This arm carries a laser sensor out from a moving carriage, so that the sensor can be set higher or lower by hand. The datum is the centre of the carriage's upright mounting face, which offers M5 screws 15 mm above and below it, reaching 11.5 mm out, and 4 mm dowel holes 24 mm above and below. A round and a diamond dowel fit these holes, and are pressed 8 mm deep into the arm. The sensor's holder, 35 mm wide, lies flat against the front of the arm, centred 99 mm out. It has an upright tongue, 11.94 mm wide and 2.5 mm high, slides 15 mm each way and is clamped by two M5 screws 44 mm apart in height. The sensor head begins 116.5 mm out and passes beside the arm's end. Heads weigh up to 2 kg, with their middle 134 mm out, and the carriage accelerates at 5 m/s2, across the arm and level; a quick stop halts it from 0.5 m/s in 0.05 s, which takes 10 m/s2 or more. Ten a year.

The arm must end before the sensor head at 116.5 mm and still back the holder at 99 mm, so it is 114 mm long, which leaves 2.5 mm free. It is milled from 6061 bar, 60 mm high and 12 mm thick, and anodised.

The height makes room for the screws and dowels at the root. The thickness leaves 3.5 mm of metal on each side of the M5 threads in the end face. Across its thin side, 2 kg at 5 m/s2 is 10 N, which bends the arm about 0.013 mm, and only while it speeds up or slows down; a scan runs at steady speed. A quick stop at 10 m/s2 doubles this to 20 N and about 0.027 mm, with only 2 MPa at the root, and the scan is broken off then anyway.

An upright groove, 12 mm wide and 3 mm deep, guides the holder's tongue with 0.06 mm of play, so the sensor stays upright when its height is changed. The two clamp threads lie in the groove and go right through, with 9 mm of thread. The dowel holes beside the root screws put the arm back in the same place after service.

CAD program (OpenSCAD, mm):

```openscad
// Sensor boom. Its x runs out from the mounting face, its y is up, and its z looks to the front.
// Its rear face lies on z = 0, so the datum, the centre of the mounting face, is at z = 6.

$fn = 96;
eps = 0.01;

PITCH = 0.8;  // M5
DOWEL_LEAD_IN = 0.3;
BOOM_L = 114;
BOOM_H = 60;
BOOM_T = 12;
BOOM_SCREWS = [-15, 15];
BOOM_DOWELS = [-24, 24];
HOLDER_AT = 99;
TONGUE = [12, 3];
CLAMP_PITCH = 44;

// A place on the mounting face whose z looks out of the part.
module at_mounting_face(y) {
    translate([0, y, BOOM_T / 2]) rotate([0, -90, 0]) children();
}

// A round hole that goes down from z = 0.
module hole(d, depth) {
    translate([0, 0, -depth]) cylinder(d = d, h = depth + eps);
}

// A blind thread, drilled three pitches deeper.
module blind_tap(d, depth) {
    hole(d - PITCH, depth + 3 * PITCH);
    hole(d, depth);
}

// A reamed blind hole with a lead-in, drilled a little deeper.
module dowel_hole(d, depth) {
    hole(d - 0.2, depth + 1);
    hole(d, depth);
    lead_in(d, DOWEL_LEAD_IN);
}

module lead_in(d, size) {
    translate([0, 0, -size])
        cylinder(r1 = d / 2, r2 = d / 2 + size + eps, h = size + eps);
}

module boom() {
    difference() {
        translate([0, -BOOM_H / 2, 0]) cube([BOOM_L, BOOM_H, BOOM_T]);

        translate([HOLDER_AT - TONGUE[0] / 2, -BOOM_H / 2 - eps, BOOM_T - TONGUE[1]])
            cube([TONGUE[0], BOOM_H + 2 * eps, TONGUE[1] + eps]);

        for (j = [-1, 1])
            translate([HOLDER_AT, j * CLAMP_PITCH / 2, BOOM_T]) hole(5, BOOM_T + eps);

        for (y = BOOM_SCREWS) at_mounting_face(y) blind_tap(5, 14);
        for (y = BOOM_DOWELS) at_mounting_face(y) dowel_hole(4, 9);
    }
}

boom();
```
